We need a horizontal arm for a robot's sensor mast, one a year, outdoors. Distances run forward from the mast's front face.

Cast corner brackets join it to the mast above and below, each with an M6 screw at 24 mm. A camera holder bolts to the left side at 68 and 124 mm, and a small interface box underneath at 59 and 153 mm, all M6 on the centreline. The lidar's angle bracket covers the front end and takes two M6 screws in the right side, 34 and 70 mm back from that end. The lidar's scan plane is 57 mm ahead of the end and must stand at least 300 mm from the mast, so that its beams miss it.

Masses: lidar set 1.3 kg, centred about 40 mm beyond the end; camera set 0.6 kg; box 0.15 kg. Allow 3 g for bumps. The customer will want to shift the sensors later.

Sensors that will be moved, and screws on four different faces, call for a slotted section. I use 40 × 40 mm 6063-T6 profile with 8 mm slots, anodised and sawn to length. Every screw finds a slot nut, so the piece has no drilled holes at all, and anything on it can slide.

At 310 mm long it puts the scan plane at 367 mm, 67 mm more than asked. The lidar bracket sits square on the sawn end.

Bending at the mast, with the arm's own 0.6 kg: (1.3 × 0.35 + 0.6 × 0.096 + 0.15 × 0.106 + 0.6 × 0.155) kg m × 29.4 = 18 N m. The section modulus is about 5,000 mm³, so the stress is under 4 MPa. A smaller profile would carry that too, but 40 mm gives the brackets a broad seat and keeps the lidar steady.

The part in CadQuery (millimetres):

```python
"""Arm, drawn upright: z = 0 lies on the mast's front face, and z runs forward."""

import cadquery as cq

SLOT, CORE = 8.2, 6.8  # slot opening, and the core hole for M8
BAR, BAR_LIP = 40, 4.5  # 40 x 40 profile, slot 8
ARM_L = 310

width, wall, depth, floor = 20.5, 8, 12.2, 12.1
face = BAR / 2
side = [
    (face, SLOT / 2),
    (face - BAR_LIP, SLOT / 2),
    (face - BAR_LIP, width / 2),
    (face - wall, width / 2),
    (face - depth, floor / 2),
]

slot = (
    cq.Workplane("XY")
    .polyline(side + [(x, -y) for x, y in reversed(side)])
    .close()
    .extrude(ARM_L)
)

corner_holes = (
    cq.Workplane("XY")
    .rarray(BAR - 9.8, BAR - 9.8, 2, 2)
    .rect(6.4, 6.4)
    .extrude(ARM_L)
    .edges("|Z")
    .fillet(2.2)
)

arm = (
    cq.Workplane("XY")
    .rect(BAR, BAR)
    .extrude(ARM_L)
    .edges("|Z")
    .fillet(BAR / 10)
    .faces(">Z")
    .workplane()
    .hole(CORE)
    .cut(corner_holes)
)
for i in range(4):
    arm = arm.cut(slot.rotate((0, 0, 0), (0, 0, 1), 90 * i))

result = arm
```
